When this drone stands on its tail, its battery would slide backwards out of place. We need the piece that it rests against, 2,000 a year.

Datum: top of the battery's base plate, on the centreline, at the pack's rear face. The pack is 37 wide and 37 high, weighs 205 g and starts 2 above the plate. A strap round pack and plate, and hook-and-loop tape between them, hold it down. The plate is 2 thick and has two mortises, 9.1 wide and 3.1 long, centred 11 to either side and 1.5 behind the face. Wires leave the pack's rear face from 20 above the plate upward and must stay free. The bay is 63 wide.

A hard landing presses the pack aft at three times its weight, 6 N.

I cut the stop by laser from 3 mm plywood, which fills the mortises with 0.1 mm of play. It stands upright on two tenons, 9 mm wide and 2 mm long, which end flush with the underside of the plate and are glued.

It is 40 mm wide, a little more than the pack, and 13 mm high. That gives 11 mm of overlap with the pack and stays 7 mm below the wires.

If the whole 6 N came at the top edge, the root would see 78 N mm. The two tenons have a section modulus of 27 mm³ together, so the stress is 2.9 N/mm², which is low for plywood. The short glue joint is the weaker place. The upper corners are rounded to 4 mm, since hands pass them at every battery change.

The model, in CadQuery:

```python
"""Battery stop. It stands on the floor along y = 0, with two tenons through it."""

import cadquery as cq

PLY = 2  # thickness of the base plate
SIDES = (1, -1)  # left, right
STOP = (40, 3, 13)
STOP_TENON = 9
STOP_TENON_X = 11


width, thick, high = STOP
stop = (
    cq.Workplane("XY")
    .box(width, high, thick, centered=(True, False, False))
    .edges("|Z and >Y")
    .fillet(4)
)
tenons = (
    cq.Workplane("XY")
    .pushPoints([(side * STOP_TENON_X, -PLY / 2) for side in SIDES])
    .rect(STOP_TENON, PLY)
    .extrude(thick)
)

result = stop.union(tenons)
```
